In a toy's spring motor one shaft carries the drive from the gear case through to a bevel gear in front. Distances run forward from the outer back of the case.

- 0 to 1.4 mm: rear bearing, 2.65 mm bore.
- 1.6 to 12.3 mm: a plastic gear with a 2.42 mm bore, to be fixed on the shaft.
- 12.5 to 13.9 mm: a plate with a 4 mm hole.
- 13.9 to 25.6 mm: front bearing, 3.75 mm bore at its front end, widening to 4.0 mm at its rear end for the mould's draft.
- 25.9 to 31.8 mm: a plastic bevel pinion with a 2.42 mm bore. Its rear face must stand at 25.9 mm, since this sets the mesh.
- Torque between the gears: 42 mN m, and 110 mN m if the toy is forced.
- Speed: about 60 rpm, greased. 50,000 a year.

The bores ask for a shaft that is thicker in the middle, and the bevel mesh asks for an exact shoulder. Both come from heading: the ends of a steel wire are squeezed down from 3.6 to 2.5 mm. No metal is cut away, and at this volume that is cheaper than turning.

The thick part runs from 12.3 to 25.9 mm. Its front shoulder stops the bevel pinion and its rear shoulder stops the gear, so both are pressed on until they seat and nobody has to measure. The middle also runs in the front bearing, with 0.15 mm of play at the bearing's front end and 0.4 mm at its rear end.

The thin ends are the weak section: 16 × 110/(π × 2.5³) = 36 MPa in torsion when the toy is forced, which is little for steel.

A plain press fit in plastic relaxes with time, so the shaft is knurled under both gears. Both ends are chamfered to start the gears straight, and nickel plating keeps off rust.

The model, in FreeCAD:

```python
"""Transfer shaft. Its two gears are pressed up to its shoulders; the knurls under them are not drawn.
Z points forward, and the outer back of the case lies at Z = -19.7."""

import FreeCAD as App
import Part
from FreeCAD import Vector

LEAD_IN = 0.3
END_PLAY = 0.2
CRANK = (15.5, 72)
CASE_WALL, CASE_BACK_Z, PARTITION_Z = 1.4, -19.7, (-7.2, -5.8)
TRANSFER_D = 2.5
TRANSFER_BODY_D = 3.6
BEVEL_PINION_Z = (3.4, 6, 9.3)
CASE_FLOOR_Z = CASE_BACK_Z + CASE_WALL
GEARS_Z = (CASE_FLOOR_Z + END_PLAY, PARTITION_Z[0] - END_PLAY)


def stepped(*steps):
    """A shaft with chamfered ends, from (diameter, start, end) of each step."""
    cylinders = [Part.makeCylinder(d / 2, end - start, Vector(0, 0, start)) for d, start, end in steps]
    shaft = cylinders[0].multiFuse(cylinders[1:]).removeSplitter()
    ends = (steps[0][1], steps[-1][2])
    rims = [e for e in shaft.Edges if any(abs(e.CenterOfMass.z - z) < 1e-4 for z in ends)]
    return shaft.makeChamfer(LEAD_IN, rims)


shoulder = CRANK[0] - BEVEL_PINION_Z[2]
shaft = stepped(
    (TRANSFER_D, CASE_BACK_Z, GEARS_Z[1]),
    (TRANSFER_BODY_D, GEARS_Z[1], shoulder),
    (TRANSFER_D, shoulder, CRANK[0] - BEVEL_PINION_Z[0]),
)

result = shaft
Part.show(result)
```
